- Passes 100 A from a sliding blade to a fixed terminal on an outdoor fuse cutout. One serves each end of the fuse carrier, so 6,000 are needed a year.
- Datum: the mid-point between two M6 bolts, 15 mm apart, on the rear mounting face.
- A copper bar 28 mm wide is clamped against the inside of the back. Spring strip, 1.2 mm thick, supports the outside.
- Both blades are 8 mm thick, enter from the front and have full thickness from 60 mm ahead of the datum.
- Lower blade: 7 to 21 mm above the bolts.
- Upper blade: its thick part ends about 6.5 mm above the bolts, with a thinner web over it. It must be free after sinking 5 mm.
- Contact force, with the strip's help: 17 to 19 N a side.
- The lower jaw and its strip stand between cheeks 49 mm apart.
- Rain, -30 to +40 C.

The part has to conduct and spring at once, which is why it is beryllium copper. It is blanked from 1.5 mm hardened strip and formed to a U.

- **Legs:** 19 mm high, from 2 to 21 mm above the bolts. That covers the whole lower blade, yet the upper one slips out below after about 4.5 mm. Together they give 2 x 1.5 x 19 = 57 mm², or 1.75 A/mm² at 100 A.
- **Throat:** 8 mm wide with the blade in, from about 51 to 70 mm ahead. Forming sets each leg about 1 degree further in, so the blade has to spread them.
- **Lips:** flared 35 degrees, which opens the mouth to 16.6 mm.
- **Back:** 42 mm wide outside, with a 30 mm flat inside for the 28 mm bar. It is 32 mm high, so that it surrounds the bolts.
- **Bends:** at least 4.5 mm inside radius, three times the thickness, because hardened strip cracks in tight ones.

The model, in OpenSCAD:

```openscad
// Contact jaw.

$fn = 96;

M6_HOLE = 6.6;
BRACKET_W = 106;
BLADE_T = 8;
JAW_T = 1.5;
JAW_HALF = 21;
JAW_R = 6;
CONTACT_BOLT_Y = 7.5;
THROAT = BLADE_T / 2 + JAW_T;
THROAT_FROM = 62;
THROAT_TO = 72;
FLARE = 35;
JAW_FOOT = -11;
JAW_LOW = 2;
JAW_TOP = 21;
eps = 0.01;

function polar(start, length, angle) = start + length * [cos(angle), sin(angle)];

function reversed(list) = [for (i = [len(list) - 1 : -1 : 0]) list[i]];

function heading(a, b) = atan2(b.y - a.y, b.x - a.x);

function left(angle) = [-sin(angle), cos(angle)];

// Rounded corner b of the line a-b-c, shifted to the left by shift.
function corner(a, b, c, radius, shift) =
    let (
        from = heading(a, b),
        u = b - a,
        v = c - b,
        turn = atan2(cross(u, v), u * v),
        side = sign(turn),
        centre = b + side * radius / cos(turn / 2) * left(from + turn / 2),
        steps = ceil($fn * abs(turn) / 360)
    )
    [for (i = [0 : steps]) centre - (side * radius - shift) * left(from + turn * i / steps)];

// Line with rounded corners, shifted to the left by shift.
function rounded_line(points, radius, shift) =
    let (n = len(points))
    concat(
        [points[0] + shift * left(heading(points[0], points[1]))],
        [for (i = [1 : n - 2])
            each corner(points[i - 1], points[i], points[i + 1], radius, shift)],
        [points[n - 1] + shift * left(heading(points[n - 2], points[n - 1]))]
    );

// Section of a bent strip; the metal lies left of the line.
module bent(points, thickness, radius) {
    polygon(concat(
        rounded_line(points, radius, 0),
        reversed(rounded_line(points, radius, thickness))
    ));
}

// A convex polygon with rounded corners.
module outline(points, radius) {
    offset(r = radius) offset(delta = -radius) polygon(points);
}

// A U of strip inside the line where jaw and spring meet; its legs narrow at x = step.
module contact_clip(leg, thickness, step) {
    line = concat(reversed(leg), [for (p = leg) [p.x, -p.y]]);
    difference() {
        translate([0, 0, JAW_FOOT])
            linear_extrude(JAW_TOP - JAW_FOOT)
                bent(line, thickness, JAW_R);
        rotate([90, 0, 0])
            linear_extrude(2 * BRACKET_W, center = true)
                outline([[step - 5, JAW_FOOT - 5], [150, JAW_FOOT - 5], [150, JAW_LOW], [step, JAW_LOW]], 2);
        for (y = [-CONTACT_BOLT_Y, CONTACT_BOLT_Y])
            translate([-eps, y, 0])
                rotate([0, 90, 0])
                    cylinder(h = thickness + 2 * eps, r = M6_HOLE / 2);
    }
}

lip = [THROAT_TO, THROAT];

contact_clip([[0, JAW_HALF], [16, JAW_HALF], [THROAT_FROM - 12, THROAT], lip, polar(lip, 7, FLARE)],
             JAW_T, 12);
```
